Inside the front wheel of a pool robot, this piece takes drive from the wheel's toothed ring and passes it through the chassis to a brush. The ring has 64 internal teeth of module 2 and 20 degrees, on an axis 48 mm from the brush's; along the brush's axis, from the outer face of a fixed bush with a 16.3 mm bore, the ring's teeth run from 0.2 to 12.7 mm outboard, where the wheel's web begins, and the brush has a hexagon socket, 13.1 across flats, from 13.8 to 25.8 mm inboard, with a hole for a 3.5 mm screw in its floor. It is fitted from outboard and runs wet at 99 rpm, with 1.5 N m when the brush jams. We need 100,000 a year.

With the ring's pitch radius of 64 mm and centres of 48, the gear must have a pitch radius of 16, hence 16 teeth. A jam puts 1.5 / 0.016 = 94 N on a tooth. At 11.5 mm of width that is about 94 / (11.5 × 2 × 0.3) = 14 MPa, easy for acetal, which also runs wet without grease. The teeth end 0.9 mm short of the wheel's web.

Gear, journal and hexagon are one moulding, so no joint carries the torque. The journal is 16 mm and the hexagon 13 across flats, 15 over its corners, so both slide in through the bush from outboard. The hexagon is 12.2 long and reaches the socket's floor, where one screw draws it tight.

That screw goes down a 9 mm bore in the middle. Together with a wider hollow under the teeth, the bore keeps the walls between about 2 and 3.5 mm, so that the teeth don't sink as they cool.

The part in CadQuery (millimetres):

```python
"""Brush gear. Its hexagon drives the brush by its socket. Z points outboard; z = 0 is the inboard end of the teeth, 0.3 outboard of the bush's outer face."""

import math
import cadquery as cq

WALL = 3
DRAFT = 0.7  # degrees
SLOPE = math.tan(math.radians(DRAFT))
DOWN = (0, 0, -1)
CLEAR = {2.2: 2.6, 2.9: 3.3, 3: 3.4, 3.5: 4, 4: 4.4, 4.2: 4.7}
MODULE = 2
PINION_TEETH = 16
BACKLASH = 0.3
GEAR_X = 148.6
GEAR_W = 11.5
JOURNAL_D = 16
BRUSH_X = 4.5
BRUSH_L = 130
HEX = 13
PLUG_L = 15


def cone(at, way, d, length, draft):
    """A round shape, d across at its foot, that narrows along way."""
    return cq.Solid.makeCone(d / 2, d / 2 - length * math.tan(math.radians(draft)), length, cq.Vector(*at), cq.Vector(*way))


def gear_outline(teeth, tip, root, thicker, z):
    """Involute teeth of 20 degrees between two radii, each so much thicker than half the pitch; one points along X."""
    pitch = MODULE * teeth / 2
    base = pitch * math.cos(math.radians(20))

    def involute(r):
        a = math.acos(min(base / r, 1))
        return math.tan(a) - a

    def spot(r, side, k):
        angle = 2 * math.pi * k / teeth + side * ((math.pi * MODULE / 2 + thicker) / (2 * pitch) + involute(pitch) - involute(r))
        return r * math.cos(angle), r * math.sin(angle)

    middle = (base + tip) / 2
    outline = cq.Workplane("XY", origin=(0, 0, z)).moveTo(*spot(root, -1, 0))
    for k in range(teeth):
        if k:
            outline = outline.lineTo(*spot(root, -1, k))
        outline = (
            outline.lineTo(*spot(base, -1, k))
            .threePointArc(spot(middle, -1, k), spot(tip, -1, k))
            .lineTo(*spot(tip, 1, k))
            .threePointArc(spot(middle, 1, k), spot(base, 1, k))
            .lineTo(*spot(root, 1, k))
        )
    return outline.close().val()


def pinion_teeth():
    """The toothed head, hollowed from outboard."""
    pitch, lean = MODULE * PINION_TEETH / 2, GEAR_W * SLOPE
    outlines = [
        gear_outline(PINION_TEETH, pitch + MODULE - k * lean, pitch - 1.25 * MODULE - k * lean, -BACKLASH / 2 + 2 * lean * (0.5 - k), k * GEAR_W)
        for k in (0, 1)
    ]
    head = cq.Workplane(obj=cq.Solid.makeLoft(outlines, True))
    return head.cut(cone((0, 0, GEAR_W), DOWN, 21.5, GEAR_W - WALL, draft=1))


def hexagon(flats, z):
    return cq.Workplane("XY", origin=(0, 0, z)).polygon(6, flats / math.cos(math.radians(30))).val()


neck = BRUSH_X + BRUSH_L - GEAR_X
plug_l = PLUG_L - 2.8
plug = cq.Solid.makeLoft(
    [
        hexagon(HEX, neck + 0.2),
        hexagon(HEX - 2 * plug_l * math.tan(math.radians(0.5)), neck + 0.2 - plug_l),
    ],
    True,
)

result = (
    pinion_teeth()
    .union(cone((0, 0, 0), DOWN, JOURNAL_D, -neck - 0.2, draft=0.5))
    .union(plug)
    .cut(cone((0, 0, WALL), DOWN, 9, PLUG_L - WALL - neck, draft=0.5))
    .cut(cq.Workplane("XY").circle(CLEAR[3.5] / 2).extrude(-40))
)
```
